A powered thumb hangs on this block, which turns with a shaft lying along the palm. Datum: the middle of the thumb's thickness (z = 0), with x along the shaft from the hub's middle and y across it.

- The shaft is 4 mm in diameter, along x at y = 0, z = 4.3. A 1.5 mm spring pin, 12 mm long, fixes it at x = 0.
- The flanges of the shaft's bushes face each other 10.4 mm apart, with the hub between.
- Two side plates lie on the hub at z = 8 and z = -8. Four M2 screws hold each and reach 3.3 mm into the hub.
- On the -y side the plates reach 7.5 mm from the axis. They must land on the swivel's stop before the hub does.
- The drive turns it with up to 0.65 N m.
- Fifty are needed a year.

Most of this block is given: 16 mm between the plates, and 10 mm along the shaft, which leaves 0.2 mm at each bush flange. I make it 7.2 mm to each side of the axis, so the plates stand 0.3 mm proud and take the stop.

The work is in fitting nine holes round an off-centre bore. The shaft's axis lies only 3.7 mm under one face, and the M2 threads go in 4.2 mm, past the bore's near edge. I spread the screws 9.2 mm across the shaft, which leaves about 1.6 mm between thread and bore. Along the shaft they are 5 mm apart, so the spring pin passes between them with 0.75 mm to spare.

Walls this thin with small threads ask for 7075, milled, with the cross holes drilled in a jig. The bore is 4.03 mm, so the shaft slides in by hand, helped by a lead-in at the front. The spring pin passes 650 / 4 = 163 N on each side.

The model, in build123d:

```python
"""Thumb hub, drawn where it sits in the hand: its middle lies at x = 34.4 and the shaft's axis at y = 33.2; z counts from the middle of the thumb's thickness."""

import cmath
import math
from build123d import *

SHAFT = 4
RUN, LEAD = 0.03, 0.3                   # play in a reamed hole; lead-in of a seat
SPRING_PIN = 1.5
PITCH = {1.6: 0.35, 2: 0.4, 3: 0.5, 4: 0.7, 5: 0.8}
TAP_DEPTH = 4.2
CARRIER_IN = 16
THUMB_Z = -20.3
SWIVEL_Y = 33.2
SWIVEL_Z = -16
HUB_X, HUB_HALF, HUB_SCREW_PITCH = (29.4, 39.4), 7.2, (5, 9.2)


def xy(point):
    return point.real, point.imag


def band(*wheels, z=0):
    """The face inside a belt laid anticlockwise round wheels (x, y, r); a negative r is a hollow, 0 a sharp corner."""
    wheels = [(complex(x, y), r) for x, y, r in wheels]
    runs = []
    for (p, r), (q, s) in zip(wheels, wheels[1:] + wheels[:1]):
        right = cmath.rect(1, cmath.phase(q - p) - math.asin((s - r) / abs(q - p))) * -1j
        runs.append((p + r * right, q + s * right))
    edges, at = [], lambda p: Vector(p.real, p.imag, z)
    for (centre, r), (before, start), (end, after) in zip(wheels, runs[-1:] + runs, runs):
        if abs(end - start) > 1e-6:
            edges.append(Edge.make_tangent_arc(at(start), Vector(*xy(start - before)), at(end)))
        edges.append(Edge.make_line(at(end), at(after)))
    return Face(Wire(edges))


def outline(corners, inset=0, z=0):
    """A polygon with round corners (x, y, r), anticlockwise, drawn in by inset."""
    points, wheels = [complex(x, y) for x, y, _ in corners], []
    for before, here, after, (*_, r) in zip(points[-1:] + points, points, points[1:] + points[:1], corners):
        come, go = (here - before) / abs(here - before), (after - here) / abs(after - here)
        turn = cmath.phase(go / come)
        r = math.copysign(max(r - math.copysign(1, turn) * inset, 0.3) if r else 0, turn)
        wheels.append((*xy(here + (come + go) / abs(come + go) * 1j * (r + inset) / math.cos(turn / 2)), r))
    return band(*wheels, z=z)


def rectangle(x0, x1, y0, y1, r=0, z=0):
    return outline([(x0, y0, r), (x1, y0, r), (x1, y1, r), (x0, y1, r)], z=z)


def drill(plane, points, d, depth=None):
    """Holes into a plane: through all, or flat-bottomed to a depth."""
    for point in points:
        start = plane.from_local_coords((*point, 0 if depth else 200))
        add(Solid.make_cylinder(d / 2, depth or 400, Plane(start, z_dir=-plane.z_dir)), mode=Mode.SUBTRACT)


def tap(plane, points, size, depth):
    """Blind threads, with the core hole running on past them."""
    drill(plane, points, size, depth)
    drill(plane, points, size - PITCH[size], depth + 1.75 * PITCH[size])


def under(z):
    """The plane at z that faces -z; its x is x and its y is -y."""
    return Plane((0, 0, z), x_dir=(1, 0, 0), z_dir=(0, 0, -1))


def flipped(points):
    return [(x, -y) for x, y in points]


HUB_MIDDLE = sum(HUB_X) / 2
HUB_SCREWS = [(HUB_MIDDLE + i * HUB_SCREW_PITCH[0] / 2, SWIVEL_Y + j * HUB_SCREW_PITCH[1] / 2) for i in (-1, 1) for j in (-1, 1)]


def tap_both_sides(points):
    tap(Plane.XY.offset(CARRIER_IN / 2), points, 2, TAP_DEPTH)
    tap(under(-CARRIER_IN / 2), flipped(points), 2, TAP_DEPTH)


with BuildPart() as part:
    extrude(rectangle(*HUB_X, SWIVEL_Y - HUB_HALF, SWIVEL_Y + HUB_HALF, 1), CARRIER_IN / 2, both=True)
    tap_both_sides(HUB_SCREWS)
    drill(Plane.YZ, [(SWIVEL_Y, SWIVEL_Z - THUMB_Z)], SHAFT + RUN)
    add(Solid.make_cone((SHAFT + RUN) / 2 + LEAD, (SHAFT + RUN) / 2, LEAD, Plane((HUB_X[1], SWIVEL_Y, SWIVEL_Z - THUMB_Z), z_dir=(-1, 0, 0))), mode=Mode.SUBTRACT)
    drill(Plane.XZ, [(HUB_MIDDLE, SWIVEL_Z - THUMB_Z)], SPRING_PIN)

result = part.part
```
